This nut holds the propeller on a clockwise drone rotor, and its owner removes it with a 10 mm spanner. Datum: the end of the metal dog on which it seats, z = 0. The dog is 8 mm across with two flats 6 mm apart. An M5 left-hand stud stands 7 mm above it, relieved over its first 1.3 mm. The plastic hub round the dog is 13.4 mm across and stands 0.04 mm proud of it.

The nut must clamp on the dog and cover the hub's bore, which is 8.1 mm wide. The propeller lifts with 2.8 N and turns at up to 10,300 rpm, so keep the nut light and true. Fingers and grass will touch it. Dry outdoor use; 240,000 a year.

Weight at the top of a fast rotor should be small and centred, so I choose 6061-T6 aluminium, turned from bar.

The base is a flange 11.3 mm across. It reaches past the hub's bore and presses on both the dog and the plastic. Six flats, 10 mm apart, are cut on this flange only, where the spanner grips. Above it the body is 9.8 mm across, just inside the flats, and closes in a smooth ogive with a nose of 1.9 mm radius. There is no sharp tip to meet a finger.

The hole is blind. Its thread is 8.3 mm deep for a 7 mm stud, so the nut always seats on the dog before the stud runs out of thread. The drill goes on to 9.5 mm, and about 1.5 mm of metal remains under the tip. The whole nut is 12.3 mm high.

CAD program (CadQuery, mm):

```python
"""Cone nut CW."""

import math
import cadquery as cq

STUD_D = 5
EDGE = 0.3
NUT_FLANGE, NUT_FLATS, NUT_D, NUT_TIP, NUT_H = (11.3, 2), 10, 9.8, 1.9, 12.3  # the flange takes a 10 mm spanner
NUT_DRILL, NUT_THREAD, NUT_DRILLED = 4.2, 8.3, 9.5
NUT_SHOULDER = (NUT_TIP * math.cos(math.radians(30)), NUT_H - NUT_TIP / 2)
NUT_FLANK = 17  # radius of the ogive

flange, high = NUT_FLANGE
nut = (
    cq.Workplane("XZ")
    .moveTo(0, 0)
    .lineTo(flange / 2 - EDGE, 0)
    .lineTo(flange / 2, EDGE)
    .lineTo(flange / 2, high - EDGE)
    .lineTo(NUT_D / 2, high + EDGE)
    .radiusArc(NUT_SHOULDER, -NUT_FLANK)
    .radiusArc((0, NUT_H), -NUT_TIP)
    .close()
    .revolve(360, (0, 0), (0, 1))
)
hexagon = cq.Workplane("XY").polygon(6, NUT_FLATS / math.cos(math.radians(30))).extrude(NUT_H)
bore = (
    cq.Workplane("XZ")
    .polyline(
        [
            (0, 0),
            (STUD_D / 2, 0),
            (STUD_D / 2, NUT_THREAD),
            (NUT_DRILL / 2, NUT_THREAD),
            (NUT_DRILL / 2, NUT_DRILLED),
            (0, NUT_DRILLED + NUT_DRILL * 0.3),
        ]
    )
    .close()
    .revolve(360, (0, 0), (0, 1))
)

result = nut.intersect(hexagon).cut(bore)
```
